- Carries the one large connector at the rear of a robot's base and closes the opening behind it.
- Datum: centre of the opening.
- Opening in the cast box: 110 × 80 mm. Four M5 threads round it, at ±62 across and ±54 up.
- Between box and plate lies a flat gasket, 0.8 mm when squeezed.
- Connector: size 24B bulkhead housing with a flange of 140 × 43 × 4 mm, a cut-out of 112 × 36 mm, and four 4.5 mm holes at ±65 and ±16.
- The connector is screwed on at the bench, before the plate goes on.
- It must take the push and pull of a heavy plug.
- Oily workshop, IP40. 800 a year.

Plugging in a 24B connector takes a firm push, so the plate is 4 mm steel. Laser cutting gives outline, cut-out and holes in one go, and nothing needs bending.

It measures 144 × 128 mm. That covers the connector's flange by 2 mm at each end and overlaps the opening by 17 mm at the sides and 24 mm above and below, enough for the gasket and the M5 screws.

The connector's own screws lie at ±65 mm, over the box's solid wall, so nuts would have no room there. The plate is tapped M4 instead. An M4 × 8 passes the 4 mm flange and ends flush with the plate's back, so it doesn't press into the gasket. Corners are rounded by 6 mm.

The part in build123d (millimetres):

```python
"""Connector plate."""

from build123d import *

CLEAR = {3: 3.4, 4: 4.5, 5: 5.5, 6: 6.6, 8: 9, 10: 11, 14: 15.5}
PANEL_T = 4
CONNECTOR_PLATE, CONNECTOR_SCREWS, CONNECTOR_HOLES = (144, 128), (124, 108), (130, 32)


def corners(w, h, x=0, y=0):
    return [(x + i * w / 2, y + j * h / 2) for i, j in ((-1, -1), (1, -1), (1, 1), (-1, 1))]


CONNECTOR_TAPS = corners(*CONNECTOR_HOLES)

with BuildPart() as plate:
    with BuildSketch():
        RectangleRounded(*CONNECTOR_PLATE, 6)
        RectangleRounded(112, 36, 2, mode=Mode.SUBTRACT)  # cut-out of a size 24B bulkhead housing
        with GridLocations(*CONNECTOR_SCREWS, 2, 2):
            Circle(CLEAR[5] / 2, mode=Mode.SUBTRACT)
        with Locations(*CONNECTOR_TAPS):
            Circle(2, mode=Mode.SUBTRACT)
    extrude(amount=PANEL_T)

result = plate.part
```
